When a robot vacuum's fan stops, or the owner carries its dust bin away, dirt must not fall back out of the inlet. This flap hangs inside the bin's front wall; the air stream must lift it, and it must shut by itself. The inlet is 60 wide and reaches from the hinge's height to 18 mm below it. The hinge line lies 2.2 mm behind the wall's inner face, which leans in by 0.2 mm over the next 20 mm down. Two half-open seats, 2.6 mm in diameter, close round the hinge as the bin's halves are joined. They stand 33 to 34.8 mm to each side of the middle, on ribs that rise from the bin's floor and thicken downward: 20 mm below the hinge their inner faces are 32.7 mm from the middle. The flap has to swing up by 130 degrees. The fan makes 2,500 Pa, of which the flap should waste very little. It lives in dust and hair, and we need 100,000 a year.

A light flap wastes the least suction. In ABS a 1.2 mm plate with its axle weighs about 2 g, or 0.02 N, and 20 Pa over the 60 x 18 mm inlet already gives that force. So a spring would only cost air.

I mould plate and axle in one, parted through the axle's middle. The axle is 2.4 mm thick and 70 long: 0.2 mm loose in its seats, and just through both of them. No separate pin is needed, because the bin's halves trap it.

The plate is 64.8 wide, which covers the inlet by 2.4 mm at each side and leaves 0.6 to the seats, but only 0.3 to their ribs at the plate's lower edge. It hangs 20 mm down, 2 past the inlet's lower edge. There a lip 1.4 mm high stands forward to meet the leaning wall, and dirt on the bin's floor can't slide out under the flap. The sides stay about 1.5 mm off the wall: this is a dirt stop, not an air seal.

The part in build123d (millimetres):

```python
"""Inlet flap. Hangs from its axle at the origin; drawn flat, with its lower edge toward -x."""

from math import radians, tan
from build123d import *

THIN = 2.0
DRAFT = 1.0
TALL_DRAFT = 0.6
MOUTH_Y = 30
MOUTH_Z = (28, 46)
BOX_X = 36
SEAM_Z = 46
FLAP_PIVOT_X, FLAP_AXLE_D = 40.2, 2.4


def lean(height, angle=TALL_DRAFT):
    return height * tan(radians(angle))


def outline(points):
    """A polygon; a third number rounds that corner."""
    with BuildSketch() as sketch:
        with BuildLine():
            Polyline([p[:2] for p in points], close=True)
        make_face()
        for x, y, r in (p for p in points if len(p) == 3 and p[2]):
            fillet(sketch.vertices().sort_by_distance((x, y, 0))[0], r)
    return sketch.sketch


def rect(x0, x1, y0, y1, r=0):
    (x0, x1), (y0, y1) = sorted((x0, x1)), sorted((y0, y1))
    return outline([(x0, y0, r), (x1, y0, r), (x1, y1, r), (x0, y1, r)])


def feature(solids, mode):
    if mode == Mode.PRIVATE:
        return Part(solids)
    add(solids, mode=mode)


def prism(shape, z0, z1, taper=DRAFT, mode=Mode.ADD, plane=Plane.XY, edge=0):
    """Extrudes a sketch from z0 to z1. It narrows toward z1 by the taper, and edge rounds that end."""
    way, solids = plane.z_dir * (1 if z1 > z0 else -1), []
    for face in shape.faces():
        with BuildPart() as body:
            extrude(plane.offset(z0) * face, abs(z1 - z0), dir=way)
            if taper:
                draft([f for f in body.faces() if abs(f.normal_at().dot(way)) < 0.5], Plane(plane.offset(z0).origin, z_dir=way), taper)
            if edge:
                fillet(body.faces().sort_by(Axis((0, 0, 0), way))[-1].edges(), edge)
        solids += body.solids()
    return feature(solids, mode)


def turned(profile, places=((0, 0),), mode=Mode.ADD, plane=Plane.XY, arc=360):
    """Revolves a section of (radius, height) about an upright axis at each place."""
    with BuildPart() as body:
        revolve(Plane.XZ * (outline(profile) if isinstance(profile, list) else profile), Axis.Z, arc)
    return feature([plane.location * Pos(*p) * s for p in places for s in body.solids()], mode)


def posts(places, d, z0, z1, taper=DRAFT, mode=Mode.ADD, plane=Plane.XY):
    """Round bosses of diameter d at z0, narrowing toward z1."""
    return turned([(0, z0), (d / 2, z0), (d / 2 - lean(abs(z1 - z0), taper), z1), (0, z1)], places, mode, plane)


SIDEWAYS = Plane.XZ  # sketches in x and z; heights on it run toward -y

length = SEAM_Z - MOUTH_Z[0] + 2
with BuildPart() as flap:
    posts([(0, 0)], FLAP_AXLE_D, -MOUTH_Y - 5, MOUTH_Y + 5, 0, plane=SIDEWAYS)
    prism(rect(-length, 0, -MOUTH_Y - 2.4, MOUTH_Y + 2.4, 1), -0.6, 0.6, 0)
    prism(rect(-length, 2 - length, -MOUTH_Y, MOUTH_Y), 0.6, FLAP_PIVOT_X - BOX_X - THIN - lean(length), 0)

result = flap.part
```
